Four plastic gear motors drive a robot car. Each is clamped between two of these blocks, which stand on the floor plate. That takes 16,000 a year.

Datum: the floor's top face, and the upright line through the gearbox's two clamp holes.
- Clamp screws: M3, crossing the block at heights 3.25 and 20.75.
- Floor plate: 3 thick, M3 × 10 screws from below, 4.5 either side of the line.
- Gearbox: flat side, 22.5 high. A peg, 2 mm proud, starts 7.5 from the line on the axle's side; a strap's buckle starts 9.5 from it on the other.
- The wheel runs 11 mm from the gearbox's side.
- Above the inner block a body rail hangs at height 24.5. It should land on the block after about half a millimetre of sag, with 25 N.
- When someone leans on the car, the wheel tips the motor and loads each block with up to 71 N, up or down.

At 16,000 a year the section should come ready-made. I extrude a 14 by 5 flat bar in 6063 with a round screw port along each edge, saw it to length, tap one end and drill two cross holes in a jig.

The ports lie 4.5 either side of the middle, where the floor's screws come up. Each is open to the edge by a 1.3 mm gap, so the die needs no hollow core. The bore is 2.5 for an M3 thread, tapped 8.5 deep; the screw enters 7 mm. 71 N over two such threads is light work for aluminium.

At 14 wide the block stays 0.5 mm short of the gearbox's peg. The lower clamp hole, 3.4 across, passes between the two threads with 1.3 mm of metal on each side. At 5 thick, the block leaves 6 mm to the wheel for the screw heads.

The height of 24 leaves the 0.5 mm under the rail.

The model, in CadQuery:

```python
"""Motor block."""

import cadquery as cq

SHEET = 3                         # plates that lie flat
WHEEL_R = 40
FLOOR_Z = 25                      # the floor plate's underside, above the ground
FLOOR_TOP = FLOOR_Z + SHEET
M3_HOLE = 3.4
BOX_HOLE_PITCH = 17.5
BLOCK_W, BLOCK_T, BLOCK_H = 14, 5, 24
BLOCK_PORT_X, BLOCK_PORT_D, BLOCK_PORT_GAP, BLOCK_THREAD = 4.5, 2.5, 1.3, 8.5
BLOCK_HOLES_Z = [WHEEL_R - FLOOR_TOP + k * BOX_HOLE_PITCH / 2 for k in (-1, 1)]

PORTS = [(-BLOCK_PORT_X, 0), (BLOCK_PORT_X, 0)]


def block_section():
    """The extrusion: a flat bar with an open screw port along each edge."""
    return (
        cq.Workplane("XY")
        .box(BLOCK_W, BLOCK_T, BLOCK_H, centered=(True, True, False))
        .edges("|Z").fillet(0.5)
        .faces(">Z").workplane(origin=(0, 0, 0))
        .pushPoints(PORTS)
        .circle(BLOCK_PORT_D / 2)
        .cutThruAll()
        .faces(">Z").workplane(origin=(0, 0, 0))
        .pushPoints([(-BLOCK_W / 2, 0), (BLOCK_W / 2, 0)])
        .rect(BLOCK_W - 2 * BLOCK_PORT_X, BLOCK_PORT_GAP)
        .cutThruAll()
    )


block = (
    block_section()
    .faces("<Z").workplane(origin=(0, 0, 0))
    .pushPoints(PORTS)
    .hole(3, BLOCK_THREAD)        # M3
    .faces("<Y").workplane(origin=(0, 0, 0))
    .pushPoints([(0, z) for z in BLOCK_HOLES_Z])
    .hole(M3_HOLE)
)

result = block
```
